Joins a 1,200 mm welding table to the slewing ring it turns on, and takes the welding current out of it. Heights are from the ring's top face.

- Ring below: bore 475, sixteen M12 threads on a 524 circle. A rubber seal inside the bore ends 4 mm below the ring's top.
- Table above, at 22: eight M16 screws on a 230 circle, first at 22.5 degrees.
- A blind centring bush stands in the middle: collar 55.9 diameter, 9.7 high, to be shut in under the table.
- Two copper brushes, 32 diameter, press from below at 150 radius; 600 A in all. They need bare, smooth metal.
- A driving gear reaches in to 280 radius, up to height 8.
- Joint to the table: 3.5 kN m overturning, 2.0 kN m torque.
- No screw head may touch the table.

A 550 mm disc covers the ring's screws and still passes the driving gear by 5 mm. S235 conducts well enough over this section, and it stays bare and bright where the brushes run.

Below, a spigot of 474.9 centres the disc in the ring. It is only 3 mm deep, which keeps 1 mm off the seal. A track 40 wide and 0.5 deep is milled into its face at the brushes' radius. The M16 threads go right through, but end 7 mm inside the track, so no brush crosses a hole.

The overturning moment pulls the worst M16 with 4 x 3,500/(8 x 0.23) = 7.6 kN, easy for an M16 thread. The M12 heads sink in 13 mm counterbores. A 56 x 10 seat shuts in the bush's collar. The disc is laser-cut, then milled from both sides.

CAD program (CadQuery, mm):

```python
"""Table spacer."""

import cadquery as cq

RING_BALLS = 474
OUTER_PCD = 524
RING_SCREWS = 16
SPACER_D, SPACER_T, SPACER_SPIGOT, SPACER_SPIGOT_D = 550, 22, 3, RING_BALLS + 0.9
TRACK_W, TRACK_DEPTH = 40, 0.5  # bright track of the brushes
TABLE_PCD = 230
TABLE_SCREWS = 8
CENTRE_BUSH_BORE = 36
CENTRE_SEAT_D = 56
CENTRE_SEAT_DEPTH = 10
BRUSH_Y = 150
CLEAR = {3: 3.4, 4: 4.5, 5: 5.5, 6: 6.6, 8: 9, 10: 11, 12: 13.5, 16: 17.5}
COUNTERBORE = {12: (20, 13), 16: (26, 17)}  # DIN 974

spacer = (
    cq.Workplane("XY")
    .circle(SPACER_D / 2)
    .extrude(SPACER_T)
    .faces("<Z")
    .workplane()
    .circle(SPACER_SPIGOT_D / 2)
    .extrude(SPACER_SPIGOT)
    .faces("<Z")
    .workplane()
    .circle(BRUSH_Y + TRACK_W / 2)
    .circle(BRUSH_Y - TRACK_W / 2)
    .cutBlind(-TRACK_DEPTH)
    .faces(">Z")
    .workplane()
    .cboreHole(CENTRE_BUSH_BORE, CENTRE_SEAT_D, CENTRE_SEAT_DEPTH)
    .faces(">Z")
    .workplane()
    .polarArray(TABLE_PCD / 2, 180 / TABLE_SCREWS, 360, TABLE_SCREWS)
    .hole(16)
    .faces(">Z")
    .workplane()
    .polarArray(OUTER_PCD / 2, 0, 360, RING_SCREWS)
    .cboreHole(CLEAR[12], *COUNTERBORE[12])
)

result = spacer
```
